Needed: 3,000 a year of the right leg of a folding table's wider leg frame. The leg is hinged to the top at its head and pivots on a second, narrower frame near its middle.

Datum: the crossing axis, on the leg's inner face. Distances run along the leg.
- Standing, the leg leans 34° from upright; the floor is 344 mm below the crossing.
- Head hinge 410 up: an 8 mm sleeve, and from the inner face a cap nut's barrel, 8.8 across and 17 long. The top's underside is 21.1 mm above this axis and turns about it.
- Crossing: a threaded insert, 13 over its thread and 20 long, sunk 1 mm into the inner face.
- Stretchers 318 up and 260 down: tenons 34 along the leg, 14 thick and 22 long, each with a 6 mm cross hole 8 mm from its shoulder.
- A rail passes 30.5 mm outside the inner face, with a 2 mm washer between.
- Loads: 217 N up at the foot; 17 N·m sideways at a stretcher.
- Outdoors, uncoated.

Bending is greatest at the crossing: 217 N × 232 mm = 50 N·m. A teak leg of 40 × 28 mm, less the insert's hole, sees about 7 MPa. The grain runs along the leg, and 28 mm leaves 2.5 mm to the rail.

The head is a half circle of 20 mm radius about the hinge, so it clears the turning top by 1.1 mm at every angle. The foot is cut at 34°, to stand flat, with 3 mm radii against splintering.

At the hinge, an 8.2 mm hole lets the sleeve turn, and a 9 mm counterbore 18 deep takes the nut's barrel. The insert gets an 11 mm hole, 22 deep, which stops 6 mm short of the outer face. Both pivots are drilled in one clamping, because their distance sets the table's level.

The mortises are 22.5 mm deep and blind, with 13 mm of wood on either side. A 6 mm hole through the leg's width lets a peg lock each tenon. The long edges are rounded by 2 mm.

The part in CadQuery (millimetres):

```python
"""Right outer leg."""

from math import cos, radians, tan
import cadquery as cq

RIGHT = 1
OUTER = -1  # the wider frame's head leans towards a viewer who has the right leg on the right
LEG_TENON = (34, 14, 22)
FIT = 0.2
GLUE_ROOM = 0.5
LEG_W, LEG_T, EDGE_R, FOOT_R = 40, 28, 2, 3  # the stretchers are of the same stock
LEAN, CROSS_Z, ARM = 34, 344, 410
STRETCHERS = (-260, 318)
PEG_HOLE = 6
PEG_INSET = 8
BARREL_HOLE = 9
BARREL_DEPTH = 18
PIVOT_HOLE = 8.2
INSERT_HOLE = 11
INSERT_DEPTH = 22


def mortises(face, places, width, thickness, length):
    """What the router takes out of this face, at these places along its x."""
    return (
        cq.Workplane(face)
        .pushPoints([(x, 0) for x in places])
        .slot2D(width + FIT, thickness + FIT)
        .extrude(-length - GLUE_ROOM)
    )


def foot(frame, side):
    """The two corners where a leg's edges meet the floor."""
    middle, slope = -CROSS_Z / cos(radians(LEAN)), frame * side * tan(radians(LEAN))
    return [(middle + y * slope, y) for y in (LEG_W / 2, -LEG_W / 2)]


def leg(frame, side):
    """Origin at the crossing, on the mortised face; x runs to the head."""
    body = (
        cq.Workplane("XY")
        .polyline([*foot(frame, side), (ARM, -LEG_W / 2)])
        .threePointArc((ARM + LEG_W / 2, 0), (ARM, LEG_W / 2))
        .close()
        .extrude(-LEG_T)
    )
    body = body.edges("|Z").filter(lambda e: e.Center().x < 0).fillet(FOOT_R)
    body = body.faces("|Z").edges().fillet(EDGE_R)
    pegs = (
        cq.Workplane("XZ")
        .pushPoints([(x, -PEG_INSET) for x in STRETCHERS])
        .circle(PEG_HOLE / 2)
        .extrude(LEG_W, both=True)
    )
    return body.cut(mortises("XY", STRETCHERS, *LEG_TENON)).cut(pegs)


side = RIGHT

result = (
    leg(OUTER, side)
    .copyWorkplane(cq.Workplane("XY"))
    .hole(INSERT_HOLE, INSERT_DEPTH)
    .moveTo(ARM, 0)
    .cboreHole(PIVOT_HOLE, BARREL_HOLE, BARREL_DEPTH)
)
```
